A strap behind the wearer's seat ties the two hips of a worn lifting frame together. When the wearer bends under load it presses into the body, and its edges cut. This part goes between strap and clothing.

- The strap is 45 mm wide and runs straight across for about 430 mm. Its centre line is the datum.
- A buckle 84 mm long and 58 mm high sits at the strap's middle, on the side away from the body. The wearer must not feel it.
- Allow 500 N pressing on the pad.
- Worn all shift over work clothes, in heat and sweat. It must bend with the body and let air through.
- It stays with one half of the strap when the buckle is opened.
- 100 a year.

The pad blunts the strap's edges, but it spreads the push only a little. On the 45 mm strap alone, over the pad's 270 mm, the 500 N come to 41 kPa. Soft mesh widens that band by about its own thickness at each edge, to 55 mm, which still leaves about 34 kPa. The full 270 × 128 mm would bring it down to 15 kPa only behind a stiff backing, and the pad has none. A lower pressure takes a wider strap, not a larger pad.

The pad is spacer mesh 5 mm thick, a fabric with an open core. It cushions, bends with the body and lets sweat dry. It reaches 93 mm past each end of the buckle, and well above and below it, so the buckle's edges stay covered.

It isn't centred on the strap: it reaches 76 mm above the centre line and 52 below. Corners of 16 mm radius keep it from curling or catching on clothes. It is cut flat from sheet and sewn to one strap half only, so the buckle still opens.

CAD program (CadQuery, mm):

```python
"""Seat pad."""

import cadquery as cq

CUFF_PAD = 5

result = (
    cq.Workplane("XY", origin=(0, 12, 0))
    .rect(270, 128)
    .extrude(CUFF_PAD)
    .edges("|Z")
    .fillet(16)
)
```
